A hand ratchet at the front of a pedestal's foot has to turn a sprocket under the foot's middle with about 3.8 N m, to walk the pedestal along a fixed chain. Measured back from the foot's front face, the shaft that links them runs in bushes of 16 mm bore at 0 to 25 mm and at 201 to 226 mm, and carries the sprocket, bored 16 mm, from 252 to 284 mm with a 5 mm cross pin at 275 mm. In front, a screwed-on cap with a 16.5 mm bore reaches 22 mm forward and has a recess 25 mm across and 1.2 mm deep against the front bush; the ratchet's 12.7 mm square socket goes on ahead of it, the shaft must not wander lengthways, and 200 are needed a year for oily, dusty workshops.

The shaft must pass from the front through both bushes and the sprocket, so it keeps one diameter: 16 mm bright C45 bar, ground to 15.95 mm to run freely in the bushes. It is 334 mm long, 48 mm of it in front of the foot.

The square for the ratchet is 24 mm long and begins 2 mm ahead of the cap. Its full diagonal would be 18 mm, more than the bar, so the corners stay round, but each flat is still 9.6 mm wide.

A groove 1.1 mm wide, just ahead of the foot's face, takes a 1 mm circlip. Caught between bush and cap, the clip holds the shaft both ways, and no collar has to be turned from thicker bar.

The 5 mm cross hole takes the sprocket's pin, which bears 3.8 N m / 16 mm ≈ 240 N on each side. Chamfers of 1 mm lead the ends into bushes and socket.

The model, in OpenSCAD:

```openscad
// Traverse shaft.

$fn = 96;

SHAFT_CLIP_16 = [15.2, 1, 2.2, 3.7, 3.3];  // DIN 471
SPROCKET_PIN_Y = 19;
SHAFT_D = 16;
SQUARE = 12.7;
SQUARE_L = 24;
SHAFT_L = 334;
CAP_L = 22;
FOOT_Y = 256;
SPROCKET_PIN = [5, 28];
eps = 0.01;

// A shaft from z = start to z = end, with chamfered ends and a circlip groove below z = 0.
module turned_shaft(d, start, end, groove_d, groove, edge) {
    r = d / 2;
    rotate_extrude()
        polygon([
            [0, start], [r - edge, start], [r, start + edge],
            [r, -groove], [groove_d / 2, -groove], [groove_d / 2, 0], [r, 0],
            [r, end - edge], [r - edge, end], [0, end]
        ]);
}

// z = 0 is the foot's front face, with the circlip before it; the square takes the ratchet.
module traverse_shaft() {
    tip = -CAP_L - 2 - SQUARE_L;
    groove = SHAFT_CLIP_16[1] + 0.1;

    difference() {
        turned_shaft(SHAFT_D - 0.05, tip, SHAFT_L + tip, SHAFT_CLIP_16[0], groove, 1);

        translate([0, 0, tip - eps])
            linear_extrude(SQUARE_L + eps)
                difference() {
                    circle(SHAFT_D);
                    square(SQUARE, center = true);
                }

        translate([-SHAFT_D, 0, FOOT_Y + SPROCKET_PIN_Y])
            rotate([0, 90, 0])
                cylinder(d = SPROCKET_PIN[0], h = 2 * SHAFT_D);
    }
}

traverse_shaft();
```
